- Purpose: the pivot of a small latch lever inside a channel that is screwed flat against a server chassis.
- Datum: the inner face of the channel's web.
- Web: 1.2 mm thick, hole 3.1 mm, with a 90° countersink 4.5 mm wide on the chassis side. Nothing may stand proud there.
- Lever: bore 4.7 mm, 2.24 mm long; beyond it a counterbore 6.9 mm wide and 0.98 mm deep.
- The lever must turn freely by about 7° and must not come off.
- Load: 250 N across the pivot when the loaded rail reaches its stop.
- Environment: dry room, no service.
- Quantity: 60,000 a year.

The pivot has to be tight in the web yet leave the lever free, so I make it a shoulder rivet. The shoulder seats on the web and sets the play, however hard the tail is struck. It is 4.5 mm in diameter and 2.4 mm long, which gives the lever 0.1 mm a side and 0.16 mm along the axis.

The shank is 3 mm, and 250 N across it is 250 / 7.07 = 35 MPa in shear. The lever pushes at the middle of its bore, 1.2 mm off the web, so it also bends the shank: 250 × 1.2 / 2.65 = 113 MPa, even if the shoulder's seat takes none of it. Together that is about 130 MPa, and C10C yields at about 200 MPa even when soft, so the shank holds. Its tail is set into the countersink and ends flush, so the chassis lies flat.

The head is 6.4 × 0.8 mm and sits inside the counterbore. At 2.13 times the shank's diameter it can be headed cold from 3 mm wire in two blows. C10C steel is soft enough for both the heading and the setting, and zinc plating is enough for a dry room.

The model, in OpenSCAD:

```openscad
// Latch rivet, as set. z = 0 is the web's chassis face; the brief's datum, the web's inner face, is at z = T, and the lever lies beyond it.

$fn = 96;

T = 1.2;
RIVET_D = 3;
RIVET_SINK = 4.5;
SHOULDER_D = 4.5;
LONG_SHOULDER = 2.4;
HEAD_D = 6.4;
HEAD_H = 0.8;
HEAD_FILLET = 0.4;

sink = (RIVET_SINK - RIVET_D) / 2;
head_z = T + LONG_SHOULDER;
top = head_z + HEAD_H;

profile = [
    [0, 0],
    [RIVET_SINK / 2, 0],
    [RIVET_D / 2, sink],
    [RIVET_D / 2, T],
    [SHOULDER_D / 2, T],
    [SHOULDER_D / 2, head_z],
    [HEAD_D / 2, head_z],
    for (i = [0 : $fn / 4])
        let (a = i * 360 / $fn)
        [HEAD_D / 2 - HEAD_FILLET * (1 - cos(a)), top - HEAD_FILLET * (1 - sin(a))],
    [0, top]
];

module rivet() {
    rotate_extrude()
        polygon(profile);
}

rivet();
```
